One end of a small steel rack needs a bearing that also closes the housing. The rack is a 9.95 mm round bar with a flat along its whole length, 3.4 mm from its axis. Depths are from the housing's outer face: the rack's end moves between 9 mm inside and 1 mm outside that face, and the pinion's teeth come as near as 15 mm inside. The housing offers a through bore of 11.97 mm. The teeth push the rack aside with about 45 N, some four times a minute in each direction, with grease but no later care. Plastic dust must stay out. Make 400 a year.

The rack's end comes 1 mm out of the housing, so a plain bush would leave it open to dust. A closed cup covers it.

The sleeve is 12 mm across, pressed 0.03 mm tight into the bore, and 14 mm long, which ends it 1 mm short of the pinion. Inside, a 10 mm bore carries the rack. With the rack drawn back 5 mm of it are still guided, and 45 N on 10 × 5 mm is under 1 MPa.

A flange of 15 mm, 3 mm thick, stops the cup on the housing's face and gives room for the rack's overtravel. The bore is 15.5 mm deep, leaving 0.5 mm before the rack's end and a 1.5 mm floor. The air in the cup escapes along the rack's flat, so a closed end does not act as an air spring.

Phosphor bronze runs well on steel with little grease, even with a 1 mm wall. The cup is drilled, bored and turned from bar, then parted off.

The model, in OpenSCAD:

```openscad
// Rack cup.

$fn = 96;

LEAD_IN = 0.5;
eps = 0.01;

RACK_D = 10;
// the rack runs in a bush and a closed bronze cup
RACK_BUSH = 12;        // outer diameter
RACK_CUP = 14;
CUP_FLANGE = [15, 3];  // diameter, thickness
CUP_DEPTH = 15.5;

// Stepped body, with a lead-in on every outer edge.
module stepped() {
    r = RACK_BUSH / 2;
    flange_r = CUP_FLANGE[0] / 2;
    top = CUP_FLANGE[1];

    rotate_extrude()
        polygon([
            [0, -RACK_CUP],
            [r - LEAD_IN, -RACK_CUP],
            [r, -RACK_CUP + LEAD_IN],
            [r, 0],
            [flange_r - LEAD_IN, 0],
            [flange_r, LEAD_IN],
            [flange_r, top - LEAD_IN],
            [flange_r - LEAD_IN, top],
            [0, top]
        ]);
}

difference() {
    stepped();
    translate([0, 0, -RACK_CUP - eps])
        cylinder(d = RACK_D, h = CUP_DEPTH + eps);
}
```
